Design the head that joins a sprue gripper's cylinder to its two jaws. Datum: the face seated on the 20 mm cylinder tube; z runs forward.

- Tube: M17 x 0.5 inside thread, 7.5 mm deep; 16 mm bore behind z = -9.
- Piston: needs free travel up to z = -11.
- Return spring: 13.5 mm outside, seated at z = -4.
- Wedge: 9.98 mm round with flats 8 mm apart, sliding in a 10 x 12 x 6 bush from z = -4. It must not turn, and air must pass it.
- Jaws: 11.9 mm wide, on 4 h6 x 25 pins at x = ±8.5, z = 28. They open 11°; tails then reach back to z = 6.2.
- Between the jaws 11.6 mm stays free from z = 31.6 to 41, except for a 5.5 mm cross spring at z = 35.

Loads: 1,040 N on a pin; 250 N sideways on a jaw at z = 72. Quantity: 1,000 a year.

The side load decides the shape. The jaws run in a 12 mm slot, so two cheeks 6.5 mm thick support them over about 26 mm. A bridge ties the cheeks at the nose. It is 10 mm wide, so it clears the closed jaws by 0.8 mm a side, and 1.2 mm thick at its crown, just ahead of the cross spring.

Nearly everything on the axis is round, so I turn the piece from 6061-T6 bar: spigot, thread, 14 mm spring pocket and bush seat. Then I mill it to 25 mm square, which brings the pins flush, and cut the slot from the sides. It is anodised against wear.

The spigot's 15.95 mm end pilots in the tube's bore, and its rim at z = -11 stops the piston. A broached keyway, 8.2 mm across, holds the wedge's flats. Air passes along those flats into the open slot. The pin holes are 3.98 mm for a press fit.

The part in CadQuery (millimetres):

```python
"""Body."""

from math import radians, tan
import cadquery as cq

BREAK = 0.3  # chamfer of edges and lead-ins
SHANK_D = 20
JOINT_D = 17
HEAD_D, HEAD_W, HEAD_L = 33, 25, 41.5  # turned round, then milled square
REAR_CONE = 30  # degrees from the shoulder's plane
NOSE_D, NOSE_L = 18, 10
SLOT_W = 12
WINDOW_D, WINDOW_Z = 16, 10.5  # the cross bore that ends the slot
BRIDGE_Z = 39.5  # face of the bridge that ties the cheeks at the nose and shields the jaw spring
BRIDGE_W, BRIDGE_T = 10, 1.2  # its width in the jaws' notches, and its thickness at the crown
PIVOT_X, PIVOT_Z = 8.5, 28
PIN_MOUTH_D = 4.5
PIN_HOLE_D = 3.98  # the h6 pins are 0.012 to 0.02 tight in the cheeks
SPIGOT_D, SPIGOT_L = 15.95, 11  # pilots in the cylinder; its rim ends the piston's overtravel
SPIGOT_THREAD_L, SPIGOT_NECK_D, SPIGOT_NECK_L = 6.4, 16.2, 1  # the thread's end and its relief
POCKET_D, POCKET_Z = 14, -4  # seat of the return spring
GUIDE_BUSH = dict(bore=10, outer=12, length=6)  # ISO 3547 bush in an H7 seat; it takes the wedge's side load
KEYWAY_W, KEYWAY_H, KEYWAY_R = 10.4, 8.2, 2  # keys the wedge by its flats
VENT_D = 9  # lets the spring side breathe along the flats into the slot
REAR_CONE_Z = (HEAD_D - SHANK_D) / 2 * tan(radians(REAR_CONE))
ARCH_Z = BRIDGE_Z - BRIDGE_T - SLOT_W / 2
GUIDE_END = POCKET_Z + GUIDE_BUSH["length"]

seat_r = GUIDE_BUSH["outer"] / 2
body = (
    cq.Workplane("XZ")
    .polyline([(0, 0), (SHANK_D / 2, 0), (HEAD_D / 2, REAR_CONE_Z), (HEAD_D / 2, HEAD_L - NOSE_L), (NOSE_D / 2, HEAD_L),
               (0, HEAD_L)])
    .close()
    .revolve(360, (0, 0), (0, 1))
)
# Four flats, which leave a strip of the turned face at each corner
body = body.intersect(cq.Workplane("XY").box(HEAD_W, HEAD_W, HEAD_L, centered=(True, True, False)))

# Spigot: pilot, thread and relief
spigot = (
    cq.Workplane("XZ")
    .polyline([(0, -SPIGOT_L), (SPIGOT_D / 2 - BREAK, -SPIGOT_L), (SPIGOT_D / 2, BREAK - SPIGOT_L),
               (SPIGOT_D / 2, (SPIGOT_D - JOINT_D) / 2 - SPIGOT_THREAD_L), (JOINT_D / 2, -SPIGOT_THREAD_L),
               (JOINT_D / 2, -SPIGOT_NECK_L), (SPIGOT_NECK_D / 2, -SPIGOT_NECK_L), (SPIGOT_NECK_D / 2, 0), (0, 0)])
    .close()
    .revolve(360, (0, 0), (0, 1))
)
body = body.union(spigot)

# Spring pocket, seat of the guide bush, and vent
pocket = (
    cq.Workplane("XZ")
    .polyline([(0, -SPIGOT_L), (POCKET_D / 2 + BREAK / 2, -SPIGOT_L), (POCKET_D / 2, BREAK / 2 - SPIGOT_L),
               (POCKET_D / 2, POCKET_Z), (seat_r + BREAK, POCKET_Z), (seat_r, POCKET_Z + BREAK), (seat_r, GUIDE_END),
               (VENT_D / 2, GUIDE_END), (VENT_D / 2, WINDOW_Z), (0, WINDOW_Z)])
    .close()
    .revolve(360, (0, 0), (0, 1))
)
body = body.cut(pocket)

# Keyway for the wedge
keyway = (
    cq.Workplane("XY", origin=(0, 0, GUIDE_END))
    .rect(KEYWAY_W, KEYWAY_H)
    .extrude(WINDOW_Z - GUIDE_END)
    .edges("|Z")
    .fillet(KEYWAY_R)
)
body = body.cut(keyway)

# Keyhole slot for the jaws, and the step down to the bridge
slot = (
    cq.Workplane("YZ", origin=(0, 0, (WINDOW_Z + ARCH_Z) / 2))
    .slot2D(ARCH_Z - WINDOW_Z + SLOT_W, SLOT_W, 90)
    .extrude(HEAD_W, both=True)
)
window = cq.Workplane("YZ", origin=(0, 0, WINDOW_Z)).circle(WINDOW_D / 2).extrude(HEAD_W, both=True)
step = cq.Workplane("XY", origin=(0, 0, BRIDGE_Z)).box(2 * HEAD_W, SLOT_W, NOSE_L, centered=(True, True, False))
body = body.cut(slot).cut(window).cut(step)

# The slot runs out at the nose on both sides of the bridge
runout = (
    cq.Workplane("XY", origin=(0, 0, ARCH_Z))
    .pushPoints([(-(BRIDGE_W + HEAD_W) / 2, 0), ((BRIDGE_W + HEAD_W) / 2, 0)])
    .box(HEAD_W, SLOT_W, NOSE_L, centered=(True, True, False))
)
body = body.cut(runout)

# Pivot holes, chamfered on both cheeks
for side in (-1, 1):
    cheek = cq.Plane(origin=(0, side * HEAD_W / 2, PIVOT_Z), xDir=(1, 0, 0), normal=(0, side, 0))
    body = (
        body.copyWorkplane(cq.Workplane(cheek))
        .pushPoints([(-PIVOT_X, 0), (PIVOT_X, 0)])
        .cskHole(PIN_HOLE_D, PIN_MOUTH_D, 90, depth=HEAD_W / 2)
    )

result = body
```
